Heights are from the top of the compass dial.
- Carries a 1 g compass needle on a point, with as little friction as possible, for years of carrying and knocks.
- The needle's glass jewel has an 80° vee with a 0.1 mm bottom radius. The vee's bottom sits at 6.5 mm.
- Below the jewel the needle's cap narrows to a 1.1 mm throat, 0.8 mm under the point, then opens as a 60° cone. The needle must be free to rock about 8°.
- The dial is 0.8 mm thick with a 2.2 mm hole, and must be held down. Under it is a 2 mm brass base with a 2 mm hole.
- A loose strip 0.8 mm thick, with a 3.6 mm hole, lies round the foot. It must stay centred there, and rise over 4 mm while sloping up to 9°.
- Nothing may pull the needle to one side.
- 1,200 a year.

A point that meets glass has to be hard and smooth. I use 420 stainless steel, turned, hardened to 52 HRC, then ground and polished. The steel is magnetic, but a round pin on the needle's own axis pulls it no particular way.

The point has a 0.05 mm radius, half that of the vee's bottom, so it touches only there. It tapers over 4 mm to a 2 mm shaft. At the cap's throat it is about 0.5 mm thick inside 1.1 mm, which leaves the needle room to rock.

A collar 3 mm across and 1 mm high does two jobs. It overlaps the dial's 2.2 mm hole and clamps the dial, and it centres the strip's 3.6 mm eye when that lies flat. Above it the thinner shaft lets the strip slope as it rises.

The spigot below is 2.8 mm long, through dial and base, and 0.02 mm oversize for a press fit. Its end is chamfered to start straight.

The model, in CadQuery:

```python
"""Pivot."""

import math

import cadquery as cq

BASE_T = 2
EDGE = 0.3  # chamfer on turned ends
STRIP_T = 0.8
PIVOT_D, PIVOT_TIGHT, PIVOT_H, POINT_L, POINT_R, COLLAR_D, COLLAR_H = 2, 0.02, 6.5, 4, 0.05, 3, 1

shank = (
    cq.Workplane("XY")
    .circle((PIVOT_D + PIVOT_TIGHT) / 2)
    .extrude(-(STRIP_T + BASE_T))
    .faces("<Z")
    .edges()
    .chamfer(EDGE)
)

point = (
    cq.Workplane("XZ")
    .lineTo(COLLAR_D / 2, 0)
    .lineTo(COLLAR_D / 2, COLLAR_H)
    .lineTo(PIVOT_D / 2, COLLAR_H)
    .lineTo(PIVOT_D / 2, PIVOT_H - POINT_L)
    .lineTo(POINT_R, PIVOT_H - POINT_R)
    .threePointArc(
        (POINT_R * math.sqrt(0.5), PIVOT_H - POINT_R + POINT_R * math.sqrt(0.5)),
        (0, PIVOT_H),
    )
    .close()
    .revolve(360, (0, 0, 0), (0, 1, 0))
)

result = shank.union(point)
```
